- Job: keep the two wound bobbins of a small mains isolation transformer electrically apart. They sit one above the other on the core's tongue.
- Each bobbin is 11.5 mm high and 42 mm long with 3.5 mm corners. It is 30 mm wide at its outer flange and 29.6 mm at the inner one. Wrapped coils reach 21 mm from the axis at front and rear.
- Core, from the tongue's axis: tongue 16 × 24 mm, leg faces at ±16 mm, yokes 24 mm apart, stack 24 mm deep.
- Surface path from coil to coil: at least 10 mm. Test voltage 3 kV.
- Leads leave upward from the top bobbin and downward from the bottom one.
- Overall depth available, core included: 50 mm.
- Coils run at about 80 °C; varnish is baked at 100 °C. Flame-retardant.
- 100,000 a year.

A flat divider can't give 10 mm, because the legs stand too close to the coils. So the part is two pockets back to back on a 0.6 mm floor, with a band round the outside. The band is 11.4 mm high, and with its two edges the path round it is about 12.8 mm.

The floor is open only for the tongue, 16.9 × 25 mm. Inside the windows, cheeks reach from yoke to yoke, 23.6 mm in 24, and stand between coils and legs. At 31.7 mm over the outside they clear the legs by 0.15 mm a side. Above and below the band the front and rear stay open, so the leads can get out.

Flame-retardant PA6, injection moulded. The outside has 0.5° of draft both ways from the band's lower edge, where the mould parts, and the pockets widen toward their mouths. The side wall is therefore nearly 0.8 mm at the floor and about 0.6 mm at its ends.

The model, in FreeCAD:

```python
"""Shroud."""

from math import radians, tan

import FreeCAD as App
import Part
from FreeCAD import Vector

CORE_W = 48
STACK = 24
TONGUE = CORE_W / 3
WINDOW_H = CORE_W / 2
DRAFT = 0.5
BORE_W = TONGUE + 0.3
BORE_L = STACK + 0.4
PACK_H = WINDOW_H - 0.4  # over both bobbins
WALL = 0.6  # inner flanges and the shroud's floor
ROOT_R = 0.3  # inside corners
SHROUD_W = 31.7  # at the band's lower edge
SHROUD_L = 44.2
SHROUD_T = 0.8  # at the floor
SHROUD_R = 4.5
POCKET_R = 0.2  # round the floor
BAND_BOTTOM = 9.6
BAND_TOP = 21
CHEEK_L = 35
CHEEK_SLOPE = 5


def rounded_rectangle(width, length, radius, z):
    """Wire centred on the z axis."""
    x, y = width / 2 - radius, length / 2 - radius
    arcs = [
        Part.makeCircle(radius, Vector(cx, cy, z), Vector(0, 0, 1), start, start + 90)
        for cx, cy, start in ((x, y, 0), (-x, y, 90), (-x, -y, 180), (x, -y, 270))
    ]
    edges = []
    for arc, following in zip(arcs, arcs[1:] + arcs[:1]):
        edges += [arc, Part.makeLine(arc.Vertexes[-1].Point, following.Vertexes[0].Point)]
    return Part.Wire(edges)


def drafted_block(width, length, radius, z, height, draft):
    """Rounded block from z, up or down by height; a positive draft narrows it."""
    inset = abs(height) * tan(radians(draft))
    return Part.makeLoft([
        rounded_rectangle(width, length, radius, z),
        rounded_rectangle(width - 2 * inset, length - 2 * inset, radius - inset, z + height),
    ], True, True)


def shroud_pocket(way):
    """Room for one bobbin, above (1) or below (-1) the shroud's floor."""
    floor = (PACK_H + way * WALL) / 2
    pocket = drafted_block(SHROUD_W - 2 * SHROUD_T, SHROUD_L - 2 * SHROUD_T, SHROUD_R - SHROUD_T,
                           floor, way * PACK_H / 2, -DRAFT)
    edges = [e for e in pocket.Edges if all(abs(v.Z - floor) < 1e-4 for v in e.Vertexes)]
    return pocket.makeFillet(POCKET_R, edges)


# Inside the core's windows the cheeks reach from yoke to yoke
root = CHEEK_L / 2 + BAND_BOTTOM * tan(radians(CHEEK_SLOPE))
crown = STACK / 2 - (PACK_H - BAND_TOP) * tan(radians(CHEEK_SLOPE))
upper = drafted_block(SHROUD_W, SHROUD_L, SHROUD_R, BAND_BOTTOM, PACK_H, DRAFT)
lower = drafted_block(SHROUD_W, SHROUD_L, SHROUD_R, BAND_BOTTOM, -PACK_H, DRAFT)
shroud = upper.fuse(lower).removeSplitter()

side = [(CHEEK_L / 2, 0), (root, BAND_BOTTOM), (SHROUD_L, BAND_BOTTOM), (SHROUD_L, BAND_TOP),
        (STACK / 2, BAND_TOP), (crown, PACK_H)]
points = [Vector(-SHROUD_W, y, z) for y, z in side]
points += [Vector(-SHROUD_W, -y, z) for y, z in reversed(side)]
profile = Part.Face(Part.makePolygon(points + points[:1]))
shroud = shroud.common(profile.extrude(Vector(2 * SHROUD_W, 0, 0)))

# The floor between the pockets is open only for the tongue, and stands back from the bobbins' bores
shroud = shroud.cut(shroud_pocket(1)).cut(shroud_pocket(-1))
opening = Part.Face(rounded_rectangle(BORE_W + WALL, BORE_L + WALL, ROOT_R, 0))
shroud = shroud.cut(opening.extrude(Vector(0, 0, PACK_H)))

result = shroud.removeSplitter()
Part.show(result)
```
